- This shaft brings a toothed belt's drive into a cup-type strain-wave gear in a robot's wrist.
- It runs at up to 6,000 rpm, both ways, with a peak of 0.85 N m.
- Along the axis, from the closed end of the gear's cup:
  - 0 to 5 mm: ball bearing 5 × 11 × 5, held in the cup
  - 20.4 to 32.4 mm: wave generator, 8 mm bore, 2 × 2 key
  - 32.4 to 34.4 mm: spacer ring
  - 34.4 to 39.4 mm: ball bearing 8 × 16 × 5, which locates the shaft
  - 39.4 to 41.4 mm: spacer ring
  - 41.4 to 54.1 mm: pulley, 8 mm bore, 2 × 2 key, slid on by hand and held by its set screw, which bears on the key
- The bearings' inner rings must sit tight.
- Number needed: 80 a year.

Everything on this shaft is round and slides on from one end or the other, so it is turned from C45 bar. The bearing seats are ground and the two keyways milled.

It is 54.1 mm long. An 11 mm collar, 3 mm wide, is the main shoulder. The wave generator seats against it, and the spacers, bearing and pulley stack up from there.

The diameters differ by a hundredth or less for a reason. The wave generator's seat is 8.01 mm and the bearing's 8.005 mm, for light press fits. The pulley's end is 8.00 mm, so that it slides on. The inner end is 5.005 mm for the small bearing, which stops at a 6.5 mm step.

Torque hardly loads it. Taking 6.8 mm as the section left by a 1.2 mm keyway, the shear stress is 16 × 850 / (π × 6.8³) = 14 MPa.

The model, in CadQuery:

```python
"""Input shaft, along z from the wrist's centre: the closed end of the gear's cup lies at z = 38.6."""

import cadquery as cq

KEY_SEAT = {2: 1.2, 4: 2.5, 6: 3.5, 8: 4}  # DIN 6885 depth in the shaft
TIGHT = 0.02
KEY = (2, 2, 10)
CUP_LENGTH, CUP_HUB_TOP, CUP_SHAFT = 21.4, 11, 8  # cup set 17
PULLEY_WIDTH = 12.7  # HTD 3M
TRUNNION_SEAT = 60
PULLEY_AT = 80
EDGE = 0.3


def pressed(d):
    """A shaft's seat for a bearing of that bore: k5 up to 30, m5 above."""
    return round(d + TIGHT / (1 if d > 30 else 2 if d > 10 else 4), 3)


CUP_FACE = TRUNNION_SEAT - CUP_LENGTH  # where the flexsplines' bosses lie, from the wrist's centre
INPUT_KEYS = [(KEY, CUP_SHAFT, TRUNNION_SEAT + 5.5), (KEY, CUP_SHAFT, PULLEY_AT + 6)]

tail, neck, collar = pressed(5) / 2, 6.5 / 2, 11 / 2
hub, bearing, end = (CUP_SHAFT + TIGHT / 2) / 2, pressed(CUP_SHAFT) / 2, CUP_SHAFT / 2
top = PULLEY_AT + PULLEY_WIDTH

shaft = (
    cq.Workplane("XZ")
    .polyline([
        (0, CUP_FACE),
        (tail - EDGE, CUP_FACE), (tail, CUP_FACE + EDGE),
        (tail, CUP_FACE + 5),
        (neck - EDGE, CUP_FACE + 5), (neck, CUP_FACE + 5 + EDGE),
        (neck, TRUNNION_SEAT - 4),
        (collar - EDGE, TRUNNION_SEAT - 4), (collar, TRUNNION_SEAT - 4 + EDGE),
        (collar, TRUNNION_SEAT - 1 - EDGE), (collar - EDGE, TRUNNION_SEAT - 1),
        (hub, TRUNNION_SEAT - 1),
        (hub, TRUNNION_SEAT + CUP_HUB_TOP), (bearing, TRUNNION_SEAT + CUP_HUB_TOP),
        (bearing, PULLEY_AT - 1), (end, PULLEY_AT - 1),
        (end, top - EDGE), (end - EDGE, top),
        (0, top),
    ])
    .close()
    .revolve(360, (0, 0), (0, 1))
)

for (wide, high, length), d, z in INPUT_KEYS:
    seat = (
        cq.Workplane("YZ")
        .workplane(offset=d / 2 - KEY_SEAT[wide])
        .center(0, z)
        .slot2D(length, wide, 90)
        .extrude(high)
    )
    shaft = shaft.cut(seat)

result = shaft
```
